- Job: joins the front and rear channels of a cabinet's plinth at one side, closes their open ends and bears part of the cabinet.
- Datum: outer face of the front channel, floor level.
- Neighbours: front and rear channels of 3 mm mild steel, 130 high, their outer faces 520 apart. Their flanges point inward, 50 deep, with inside bend radii of 3. Both run out to the plinth's side face.
- An anchor plate, 5 thick, meets the part's lower inner edge near each end, 50 mm in from the side face.
- On top, between the two channels' flanges, lies a frame member of the cabinet. The corner posts stand on the channels.
- Load: its share of a cabinet of up to 350 kg, at most about 860 N a corner; floor anchors hold it down.
- Indoors, on concrete.
- Needed: 800 a year.

The part has to bear its share of at most 860 N a corner, meet two channels and close their ends. A channel of the same 3 mm S235, 130 high with 50 mm flanges, lines up with both neighbours and welds to them without a step.

The flanges are 420 long, because the neighbours' own flanges take 50 mm at each end of the 520. The web runs on as a tongue at both ends, 514 long in all, until it meets the inner faces of the neighbours' webs. There it closes the open channel ends.

The tongue is 117 high: 130 less two flanges and two bend radii leaves 118, and 0.5 mm stays free above and below. So it slips in between the flanges without riding on the bends.

Laser cutting gives the blank with its tongues in one pass, and two bends finish it. It is powder coated with the welded plinth.

CAD program (build123d, mm):

```python
"""Plinth side. Its outer face lies on x = 0, the floor on z = 0; y = 0 is midway between the front and rear channels, 260 behind the front one's outer face."""

from build123d import *

PLINTH_H = 130
FRAME_FRONT = 25
FRAME_BACK = 545
FRAME_Y = (FRAME_FRONT + FRAME_BACK) / 2
POST_D = 50
INNER_BACK = FRAME_BACK - POST_D
PLINTH_T = 3


def block(xs, ys, zs, mode=Mode.ADD):
    """A box between the limits."""
    with Locations((sum(xs) / 2, sum(ys) / 2, sum(zs) / 2)):
        Box(abs(xs[1] - xs[0]), abs(ys[1] - ys[0]), abs(zs[1] - zs[0]), mode=mode)


def folded(line, t, r=None):
    """The section of a strip t thick, folded along its middle line with inside radius r (one thickness if left out)."""
    r, points = r or t, [Vector(*p) for p in line]
    ways = [(b - a).normalized() for a, b in zip(points, points[1:])]
    normals = [Vector(-w.Y, w.X) for w in ways]
    mitres = [normals[0], *((a + b) / (1 + a.dot(b)) for a, b in zip(normals, normals[1:])), normals[-1]]
    left, right = ([p + m * side * t / 2 for p, m in zip(points, mitres)] for side in (1, -1))
    with BuildSketch() as section:
        Polygon(*right, *left[::-1], align=None)
        for k in range(1, len(points) - 1):
            inner, outer = (left, right) if ways[k - 1].cross(ways[k]).Z > 0 else (right, left)
            fillet(section.vertices().sort_by_distance(inner[k])[0], r)
            fillet(section.vertices().sort_by_distance(outer[k])[0], r + t)
    return section.sketch


def along_y(section, y0, y1):
    """A section in x and z, extruded along y."""
    extrude(Plane.XZ.offset(-y0) * section, amount=y1 - y0, dir=(0, 1, 0))


def plinth_section():
    """Channel with its web on 0 and its flanges inward."""
    m = PLINTH_T / 2
    return folded([(POST_D, m), (m, m), (m, PLINTH_H - m), (POST_D, PLINTH_H - m)], PLINTH_T)


half, tongue = INNER_BACK - FRAME_Y, FRAME_BACK - FRAME_Y - PLINTH_T
with BuildPart() as channel:
    along_y(plinth_section(), -half, half)
    block((0, PLINTH_T), (-tongue, tongue), (2 * PLINTH_T + 0.5, PLINTH_H - 2 * PLINTH_T - 0.5))  # the web closes the ends of front and rear

result = channel.part
```
